Background: a robot's claw is closed by an actuator that lies well behind it. This part carries the pull forward through a hollow spindle.

- The actuator's ram has an M5 thread, 13 mm deep. Its end face is the datum.
- The spindle's bore is 10 mm; further forward there is a hole of 10.2 mm.
- A 3 mm pin at 113 mm ahead holds a spring collar. It stands level when the jaws' plane is level.
- A 5 mm pin at 185.4 mm ahead works the jaws' links. It is square to the first pin.
- Nothing may stand more than 10 mm ahead of the second pin.
- Pull up to 2.4 kN; stroke 19.5 mm.
- Some rain and grit get in at the front.
- Annual need: 25.

A pull of 2.4 kN has to pass through an M5 thread, and that settles the material. The run-out behind the thread is 3.9 mm across, 11.9 mm², so it sees 201 MPa. 42CrMo4 bears this with a good margin for repeated gripping. At the 5 mm cross hole the 9.8 mm body still has about 29 mm², or 83 MPa.

The body is 9.8 mm all along, 0.2 mm less than the spindle's bore, and guides itself there. It is turned, ground and nickel plated, so that it slides well and does not rust.

The thread is 9 mm long with 2 mm of run-out, so the shoulder seats on the ram's face before the thread bottoms. The link pin's hole is reamed to 4.98 mm and holds its pin by press fit; the collar's 3 mm pin passes through a plain hole. The rod ends 6 mm past the link pin.

The model, in FreeCAD:

```python
"""Pull rod, drawn along Z, which points forward. The ram's end face lies at z = 680."""

from math import cos, radians, sin
import FreeCAD as App
import Part
from FreeCAD import Vector

PIN_PRESS = 0.02
SPINDLE, SPRING, COLLAR_L = (676, 855), (744, 788), 10
COLLAR_PIN = SPRING[1] + COLLAR_L / 2
JAW_X = 895
JAW_Y = 16
JAW_SWING = 70
CRANK = 17
LINK_L = 20
ROD_FROM = SPINDLE[0] + 4
CRANK_PIN = (-CRANK * sin(radians(JAW_SWING / 2)), -CRANK * cos(radians(JAW_SWING / 2)))
ROD_PIN = JAW_X + CRANK_PIN[0] - (LINK_L ** 2 - (JAW_Y + CRANK_PIN[1]) ** 2) ** 0.5
FORWARD = Vector(1, 0, 0)
LEFT = Vector(0, 1, 0)


def turned(start, outside, edge=0.5):
    """Revolves steps (diameter, up to z) from start; both ends are chamfered."""
    points, z = [], start
    for d, to in outside:
        points += [(d / 2, z), (d / 2, to)]
        z = to
    (r0, z0), (r1, z1) = points[0], points[-1]
    first = [(0, z0), (r0 - edge, z0), (r0, z0 + edge)]
    last = [(r1, z1 - edge), (r1 - edge, z1), (0, z1)]
    contour = [Vector(r, 0, z) for r, z in first + points[1:-1] + last]
    half = Part.Face(Part.makePolygon(contour + contour[:1]))
    return half.revolve(Vector(0, 0, 0), Vector(0, 0, 1), 360)


# M5 into the ram
rod = turned(ROD_FROM - 11, [(5, ROD_FROM - 2), (3.9, ROD_FROM), (9.8, ROD_PIN + 6)])
rod = rod.cut(Part.makeCylinder(3 / 2, 10, Vector(-5, 0, COLLAR_PIN), FORWARD))
rod = rod.cut(Part.makeCylinder((5 - PIN_PRESS) / 2, 10, Vector(0, -5, ROD_PIN), LEFT))

result = rod
Part.show(result)
```
